- Pushes a window sash open and pulls it shut.
- Datum: pivot axis; x along the frame, y into the room.
- At the pivot it sits on a hardened gear, over a knurled 16 mm spigot, 3 mm high, whose soft end can be staked.
- At 228.6 mm from the pivot it carries a track button with a 4.9 mm shank.
- The frame's face is y = −13.5. At the shut stop, the button stands at y = −11.6, yet the arm must pass behind the housing's flange, whose end is at x = 70.8, y = −13.5, and rest against it.
- It leaves the housing through an opening in the face from x = −20 to 45, and may reach no further out than y = −33.5 when shut.
- Open, 112° on, a straight edge near the pivot rests on a ledge.
- Load: 105 N at the button, across the arm. Damp air, white.
- 50,000 a year.

A straight arm can't pass behind the flange and still bring the button back to y = −11.6, so this one is a dogleg. Its neck leaves the housing at 46°, and the long part then lies at 3.5° to the frame. The elbow reaches y = −30.7.

It is a flat part with two holes, so it is blanked and pierced from 3 mm C45 strip. The full 15.5 mm width runs through the neck to a shoulder inside the housing. At the heel the load gives 105 N × 200 mm / 120 mm³ = 175 MPa. The inside corners at heel and crook are R4; I estimate about 310 MPa there, against a yield of 340.

The strip isn't hardened, so it stays flat. The eye is reamed to 16 mm for the spigot and countersunk 0.7 mm to take the staked metal. White powder coats the rest, with the eye and the button's hole masked: 0.06 mm of powder all round would narrow that hole from 5 to 4.88 mm, too tight for the 4.9 mm shank.

The model, in CadQuery:

```python
"""Arm."""

from math import asin, atan2, cos, degrees, radians, sin, sqrt
import cadquery as cq

MOUNT_Y = -13.5
MID_X = 4.3
FLANGE_L = 133
REACH, ARM_W, ARM_SLOPE = 228.6, 15.5, 3.5
NECK_SLOPE, NECK_OFFSET, ELBOW_R, CROOK_R = -46, 6, 13, 4
SHOULDER_SLOPE = -20  # inside the housing the neck keeps the arm's full width past the heel, and only then turns to the eye
ARM_T = 3
EYE_R = 13
EYE_BORE = 16
EYE_SINK = 0.7
BUTTON_BORE = 5


def polar(r, angle):
    return cq.Vector(r * cos(radians(angle)), r * sin(radians(angle)))


def crossing(a, b):
    """Where two lines meet; each is (slope in degrees, offset to the left of the pivot)."""
    return (polar(a[1], b[0]) - polar(b[1], a[0])) * (1 / sin(radians(b[0] - a[0])))


def tangent(point, side):
    """The line from a point that touches the arm's eye."""
    return degrees(atan2(point.y, point.x) - side * asin(EYE_R / point.Length)), side * EYE_R


INNER_EDGE = cq.Vector(MID_X + FLANGE_L / 2, MOUNT_Y).dot(polar(1, ARM_SLOPE + 90))
CENTRE_LINE = INNER_EDGE - ARM_W / 2
TIP = polar(sqrt(REACH**2 - CENTRE_LINE**2), ARM_SLOPE) + polar(CENTRE_LINE, ARM_SLOPE + 90)
CROOK = crossing((ARM_SLOPE, INNER_EDGE), (NECK_SLOPE, NECK_OFFSET + ARM_W))
SHOULDER = crossing((SHOULDER_SLOPE, EYE_R), (NECK_SLOPE, NECK_OFFSET + ARM_W))
ELBOW = crossing((ARM_SLOPE, INNER_EDGE - ARM_W), (NECK_SLOPE, NECK_OFFSET))
HEEL = crossing((0, MOUNT_Y - 0.5), (NECK_SLOPE, NECK_OFFSET))

lower, across = tangent(HEEL, -1), polar(ARM_W / 2, ARM_SLOPE + 90)
inner = polar(EYE_R, SHOULDER_SLOPE + 90)
outer = polar(lower[1], lower[0] + 90)
tip_inner, tip_outer = TIP + across, TIP - across
tip_end = TIP + polar(ARM_W / 2, ARM_SLOPE)

arm = (
    cq.Workplane("XY")
    .moveTo(inner.x, inner.y)
    .lineTo(SHOULDER.x, SHOULDER.y)
    .lineTo(CROOK.x, CROOK.y)
    .lineTo(tip_inner.x, tip_inner.y)
    .threePointArc((tip_end.x, tip_end.y), (tip_outer.x, tip_outer.y))
    .lineTo(ELBOW.x, ELBOW.y)
    .lineTo(HEEL.x, HEEL.y)
    .lineTo(outer.x, outer.y)
    .threePointArc((-EYE_R, 0), (inner.x, inner.y))
    .close()
    .extrude(ARM_T)
)

for corner, radius in ((SHOULDER, ELBOW_R), (CROOK, CROOK_R), (HEEL, CROOK_R), (ELBOW, ELBOW_R)):
    arm = arm.edges(cq.selectors.NearestToPointSelector((corner.x, corner.y, ARM_T / 2))).fillet(radius)

result = (
    arm.faces(">Z")
    .workplane(origin=(0, 0, ARM_T))
    .cskHole(EYE_BORE, EYE_BORE + 2 * EYE_SINK, 90)
    .pushPoints([(TIP.x, TIP.y)])
    .hole(BUTTON_BORE)
)
```
